Behind this cover, a welding robot's main cable harness ends in plugs at the elbow. The cover closes the space and is also where the harness enters.

Positions in mm from the elbow's axis, x forward, z up, seen from outside:

- Casting face to cover: x 18 to 165, z 86 to 227. Opening x 33 to 151, z 100 to 213.
- Casting threads, M4: (28, 95), (28, 145), (28, 218), (156, 95), (156, 218), (80, 93).
- Harness: a cable gland with M32 thread at (80, 135), clamped by a lock nut outside. The harness pulls with about 15 N and twists as the elbow turns. Four of its leads run on past the carrier to two motors, one inside the casting and one outside.
- Inside lies a 2 mm steel carrier for the plugs, with M4 nuts at x 63, 80 and 97, z 108. The gland passes through it too.
- A soft foam seal lies under the rim.
- Yearly need: 800.

The screws are never more than 128 mm apart, so 2 mm DC01 sheet is stiff enough to press a soft foam seal. At the gland, the plug carrier doubles the thickness to 4 mm, just where the harness pulls and twists.

The cover is a flat laser-cut sheet, 147 × 141 mm with 13 mm corners. It is deburred for the fitter's hands and powder coated. A 32.5 mm hole takes the gland's thread. Nine holes of 4.5 mm take the screws: six into the casting and three in a row below the gland for the carrier.

Because gland and carrier both hang on the cover, harness end and the carrier's plugs come away with it as one unit. A fitter can then part those plugs in the open instead of reaching into the casting. The four motor leads hold the cover back, though: they must be unplugged at their motors before it comes right away, and the inner motor's two still mean reaching into the casting.

The part in build123d (millimetres):

```python
"""Elbow side cover, drawn flat: x from the elbow's axis as above, the height z along y, and the outer face at z = 2."""

import math
from collections import namedtuple
from build123d import *

CENTRE = (0, 0)
COVER_T = 2
CLEAR = {3: 3.4, 4: 4.5, 5: 5.5, 6: 6.6, 8: 9, 10: 11, 12: 13.5, 14: 15.5}
UP = (Align.CENTER, Align.CENTER, Align.MIN)


def polar(r, degrees, centre=CENTRE):
    return centre[0] + r * math.cos(math.radians(degrees)), centre[1] + r * math.sin(math.radians(degrees))


def grid(across, along):
    return [(a, b) for a in across for b in along]


def corners(a0, a1, b0, b1, r):
    """A rounded rectangle as the corner circles of a contour."""
    return [(a0 + r, b0 + r, r), (a1 - r, b0 + r, r), (a1 - r, b1 - r, r), (a0 + r, b1 - r, r)]


GLAND_M = 32
ELBOW_LID = corners(18, 165, 86, 227, 13)
ELBOW_SPOTS, GROMMET = grid((28, 156), (95, 218)) + [(28, 145), (80, 93)], (80, 135)
BLOCK_SPOTS = [(63, 108), (80, 108), (97, 108)]


def spot(way, level, at=CENTRE):
    """The point at a level along an axis; at holds its other two coordinates, in the order x, y, z."""
    return Vector(*at[:"XYZ".index(way[1])], level, *at["XYZ".index(way[1]):])


def tangents(circles, inset=0.0):
    """For circles (a, b, r) in counter-clockwise order, hollow where r is negative: where the outline joins, passes and leaves each."""
    discs = [(a, b, r - inset) for a, b, r in circles]
    normals = [math.degrees(math.atan2(q[1] - p[1], q[0] - p[0]) - math.acos((p[2] - q[2]) / math.dist(p[:2], q[:2]))) for p, q in zip(discs, discs[1:] + discs[:1])]
    sweeps = [(n - m) % 360 if d[2] > 0 else -((m - n) % 360) for d, m, n in zip(discs, normals[-1:] + normals, normals)]
    return [[polar(d[2], n - s * f, d) for f in (1, 0.5, 0)] for d, n, s in zip(discs, normals, sweeps)]


def contour(circles, inset=0.0, axis="Z", level=0.0):
    """The face inside arcs of those circles and their common tangents, square to an axis."""
    arcs = [[spot("+" + axis, level, p) for p in arc] for arc in tangents(circles, inset)]
    return Face(Wire([edge for a, b in zip(arcs, arcs[1:] + arcs[:1]) for edge in (Edge.make_three_point_arc(*a), Edge.make_line(a[2], b[0]))]))


Plate = namedtuple("Plate", "outline t holes windows taps", defaults=((), (), ()))  # holes: (diameter, spots); taps: (thread, spots)


def outline_face(circles):
    return contour(circles) if len(circles) > 1 else Pos(*circles[0][:2]) * Face(Wire.make_circle(circles[0][2]))


ELBOW_PLATE = Plate(ELBOW_LID, COVER_T, [(CLEAR[4], ELBOW_SPOTS + BLOCK_SPOTS), (GLAND_M + 0.5, [GROMMET])])
plate = ELBOW_PLATE

with BuildPart() as part:
    extrude(outline_face(plate.outline), plate.t, dir=(0, 0, 1))
    for window in plate.windows:
        extrude(outline_face(window), plate.t, dir=(0, 0, 1), mode=Mode.SUBTRACT)
    for d, spots in (*plate.holes, *plate.taps):
        with Locations(*spots):
            Cylinder(d / 2, plate.t, align=UP, mode=Mode.SUBTRACT)

result = part.part
```
